In the hub of a plastic valve lever, this part passes 55 N m from the plastic to the stem and keeps the plastic out of the bolted joint. Counted from its underside, the stem's 14 mm square enters and ends 18 mm up; the M8 bolt's washer, 24 mm across, must sit at 36.5 mm, and the lever's top face round it lies at 35 mm, with a raised seat 22 mm across under the washer. ABS is moulded round the part and must neither slip nor creep loose. The surroundings are damp, and 8,000 are used each year.

The clamping force should run through metal only, from the washer to the stem's end. So the socket is 18 mm deep and its roof stands on the stem, and a 19 mm spigot rises through the plastic to the washer at 36.5 mm. A 9 mm hole clears the bolt.

The torque leaves through the outside, which is a 24 mm square, 31 mm high: flats turn the ABS by shape, with no need of a knurl, and 3 mm corner radii spare it a sharp notch. The socket is 14.1 mm across flats and leaves walls of about 5 mm.

All of this is one set of outlines along a single axis, which suits pressing and sintering. At 8,000 a year that avoids broaching a square in each piece. Stainless powder stands the damp.

The model, in CadQuery:

```python
"""Insert. Heights count from the axis of the valve's pipe, so the part's underside lies at z = 205."""

import cadquery as cq

RUN_FIT = 0.1
STEM_TOP = 223
HEAD_AF = 14
HEAD_Z = 205
SOCKET_CORNER = 1.5
BOLT_CLEAR = 9
BOSS_Z = 240
INSERT_AF = 24
INSERT_H = 31
INSERT_CORNER = 3
SPIGOT_D = 19
SEAT_H = 1.5
WASHER_Z = BOSS_Z + SEAT_H


def looking_up(z):
    return cq.Workplane("XY", origin=(0, 0, z))


def insert_form():
    """A square block whose spigot reaches up to the washer, so that the bolt clamps metal only"""
    block = (
        looking_up(HEAD_Z)
        .rect(INSERT_AF, INSERT_AF)
        .extrude(INSERT_H)
        .edges("|Z")
        .fillet(INSERT_CORNER)
    )
    spigot = looking_up(WASHER_Z).circle(SPIGOT_D / 2).extrude(-INSERT_H)
    return block.union(spigot)


socket = (
    looking_up(HEAD_Z)
    .rect(HEAD_AF + RUN_FIT, HEAD_AF + RUN_FIT)
    .extrude(STEM_TOP - HEAD_Z)
    .edges("|Z")
    .fillet(SOCKET_CORNER)
)

insert = insert_form().cut(socket).faces(">Z").workplane().hole(BOLT_CLEAR)

result = insert
```
